- The top quarter of the face plate in a turning erector ring. It carries a gear segment in front and a counterweight behind. Radii are from the ring's axis, angles from the quarter's middle.
- It is welded into a rim of 1,345.4 mm bore radius and to its neighbours at ±45°.
- Gear: twelve M20 bolts on radius 1,285, every 7.5° from ±3.75°; two 20 mm dowels there at ±22.5°; a 48 mm hose passage at −37.5°, unused in this quarter: the counterweight covers it, and the hoses run through a neighbour's. Tooth tips at radius 1,188 need a guard from behind.
- Counterweight, 520 kg: M24 bolts on radius 1,240 at ±15° and ±30°.
- Both sets of bolts reach 40 mm into the plate.
- A pinion's hub turns beside the plate, out to radius 1,158.
- Needed: 4 a year.

Two neighbours fix the inner edge between 1,158, where the pinion's hub turns, and 1,188, where the teeth need covering. I put it at 1,170: 12 mm clear of the hub, with 18 mm of plate behind the tooth tips.

The bolts come from both sides and each wants 40 mm of thread, so I use 65 mm mild steel plate, flame-cut. Facing takes off 5.4 mm, down to 59.6 mm, once the ring is welded, because only then can the gear's seat be made flat across all quarters. Plate and welds can leave a ring 2.7 m across some millimetres out of flat; 60 mm plate would have only 0.4 mm to give, and the low spots would stay under the gear. The other three quarters are faced in the same cut, so I ask their designer for 65 mm plate too. The holes are drilled and tapped at the same stage, and the dowel holes are spotted through the gear's and reamed 0.02 mm under size to grip the dowels.

The counterweight's four threads sit 45 mm inside the gear's bolt circle and between its bolts in angle, so opposing bolts can't meet.

The part in build123d (millimetres), as faced:

```python
"""Ring crown."""

import math
from build123d import *

GAP = 0.1  # fit-up gap of a curved seam; the fitter grinds flame-cut edges to it
SKIM = 0.4
DOWEL_GRIP = 0.02  # a dowel's hole is reamed so much under it
TRACK_R = 1390
RIM_T = 45
RING_BORE_R = 1170
FACE_SKIM = 5.4  # faced off once the ring is welded, to flatten the gear's seat
FACE_T = 65 - FACE_SKIM
RIM_IN = TRACK_R + SKIM - RIM_T
HOSE_WAY_D, HOSE_WAY_ANGLE = 48, -37.5  # through gear and face
GEAR_BOLT_R = 1285
GEAR_BOLTS = 48
GEAR_DOWEL, GEAR_DOWEL_ANGLE = (20, 60), 22.5
QUARTERS = 4  # face, flange and gear are cut in quarters to suit the cutting table
WEIGHT_BOLT_R = 1240
WEIGHT_BOLT_ANGLES = (-30, -15, 15, 30)


def polar(r, angle):
    return r * math.cos(math.radians(angle)), r * math.sin(math.radians(angle))


def sector(inner, outer, angle):
    with BuildSketch() as face:
        with BuildLine():
            near, far = (CenterArc((0, 0), r, -angle / 2, angle) for r in (inner, outer))
            Line(near @ 0, far @ 0)
            Line(near @ 1, far @ 1)
        make_face()
    return face.sketch


def holes(d, points):
    """Through holes along z in the piece that is being built."""
    with Locations(*points):
        Cylinder(d / 2, 3000, mode=Mode.SUBTRACT)


QUARTER_BOLTS = [polar(GEAR_BOLT_R, 360 / GEAR_BOLTS * (k + 0.5) - 45) for k in range(GEAR_BOLTS // QUARTERS)]
WEIGHT_BOLTS = [polar(WEIGHT_BOLT_R, a) for a in WEIGHT_BOLT_ANGLES]
QUARTER_DOWELS = [polar(GEAR_BOLT_R, way * GEAR_DOWEL_ANGLE) for way in (-1, 1)]


def make_ring_face():
    with BuildPart() as plate:
        extrude(sector(RING_BORE_R, RIM_IN - GAP, 360 / QUARTERS), amount=FACE_T)
        holes(20, QUARTER_BOLTS)
        holes(GEAR_DOWEL[0] - DOWEL_GRIP, QUARTER_DOWELS)
        holes(HOSE_WAY_D, [polar(GEAR_BOLT_R, HOSE_WAY_ANGLE)])
    return plate.part


with BuildPart() as plate:
    add(make_ring_face())
    holes(24, WEIGHT_BOLTS)

result = plate.part
```
